- Bracket under a drone's frame that carries one end of a swinging steel bail, to which the tether is hooked.
- Datum: x outward from the aircraft's centre, y fore and aft, z = 0 at the frame's underside.
- Frame holes, 4.5 mm: x = 113 and 122, y = ±7.
- Pivot: a bought shoulder screw along x at y = 0, z = −38. Its shoulder is 6 mm thick and 25 long and must end at x = 159.4; its thread is M5.
- The bail's leg hangs at x = 157. It is pressed flat near the pivot and is round 10 mm tube from 24 mm below it.
- The bail must stop at 60° fore and aft.
- Worst pull: 175 N down with 50 N inward, at the pivot.
- Room: x = 108 to 141, where the lip of the lower hull slides past from below, and down to z = −58.
- 50 a year, outdoors.

The pull hangs outside the frame screws, so the bracket is an angle: a 5 mm flange under the frame and a 13 mm web down to the pivot. At the outer screws the moment is 175 × 35 + 50 × 38 = 8.0 N m. The flange there is 24 mm wide less two holes, which gives about 130 MPa. 7075 takes that with ease.

The web's face lies at x = 139.4. The screw's shoulder is let 5 mm into it, so the thread behind takes no bending.

Two more shoulder screws, seated the same way, stop the bail. They stand 26 mm from the pivot, which puts the contact 24.7 mm down the leg, just where the tube is round. The web widens from 24 to 62 mm to hold them.

The angle is milled from the solid, with the pivot and both stops bored in one set-up so that the two stop angles agree. The flange is drilled in a jig.

The model, in CadQuery:

```python
"""Bail hanger. Its x = 0 is the web's outer face, HANGER_X from the aircraft's centre; z = 0 is the frame's underside.
BAIL_PIVOT and BAIL_STOPS count from the arms' mid-height, which lies DECK above that."""

import cadquery as cq
from math import asin, cos, degrees, radians, sin


def polar(radius, angle):
    return radius * cos(radians(angle)), radius * sin(radians(angle))


def corners(x, y, centre=(0, 0)):
    return [(centre[0] + sx * x, centre[1] + sy * y) for sx, sy in ((1, 1), (-1, 1), (-1, -1), (1, -1))]


def both_sides(half):
    """An outline from its +x half."""
    return [*half, *[(-x, *rest) for x, *rest in reversed(half)]]


CLEAR = {2.5: 2.9, 3: 3.4, 4: 4.5, 5: 5.5, 6: 6.6}  # ISO 273 medium
FITTING_H = 44
PLATE_T = 2
DECK = FITTING_H / 2 + PLATE_T
LEG_BLOCK_BOLTS = corners(4.5, 7, (117.5, 0))
PIN_D = 6
PIN_SEAT = 5
BUSH_FLANGE = 1
BAIL_X = 157
BAIL_PIVOT = -62
BAIL_SWING = 60
BAIL_D = 10
BAIL_WALL = 1.2
BAIL_SHOULDER = 25
BAIL_PLAY = 0.2
HANGER_X = BAIL_X + BAIL_WALL + BUSH_FLANGE + BAIL_PLAY - BAIL_SHOULDER + PIN_SEAT
HANGER_REACH, HANGER_T, HANGER_WALL = 30.5, 5, 13
HANGER_HALF = [(12, 0, 0), (12, -26, 8.5), (31, -38, 4), (31, -49, 4)]  # y, z from the frame's underside, and corner radius
STOP_R = 26
STOP_ANGLE = BAIL_SWING + degrees(asin((BAIL_D + PIN_D) / 2 / STOP_R))
BAIL_STOPS = [(y, BAIL_PIVOT + z) for y, z in (polar(STOP_R, s * STOP_ANGLE - 90) for s in (1, -1))]


def shifted(points, dx, dy=0):
    return [(x + dx, y + dy) for x, y in points]


HANGER_BOLTS = shifted(LEG_BLOCK_BOLTS, -HANGER_X)
HANGER_PINS = shifted([(0, BAIL_PIVOT), *BAIL_STOPS], 0, DECK)
HANGER_OUTLINE = both_sides(HANGER_HALF)

web = cq.Workplane("YZ").polyline([corner[:2] for corner in HANGER_OUTLINE]).close().extrude(-HANGER_WALL)
for y, z, radius in HANGER_OUTLINE:
    if radius:
        web = web.edges(cq.selectors.NearestToPointSelector((-HANGER_WALL / 2, y, z))).fillet(radius)

plate = (
    cq.Workplane("XY")
    .box(HANGER_REACH, 2 * HANGER_HALF[0][0], HANGER_T, centered=(False, True, False))
    .translate((-HANGER_REACH, 0, -HANGER_T))
)

hanger = (
    web.union(plate)
    .copyWorkplane(cq.Workplane("XY"))
    .pushPoints(HANGER_BOLTS)
    .hole(CLEAR[4], HANGER_T)
    .copyWorkplane(cq.Workplane("YZ"))
    .pushPoints(HANGER_PINS)
    .cboreHole(5, PIN_D, PIN_SEAT, HANGER_WALL)
)

result = hanger
```
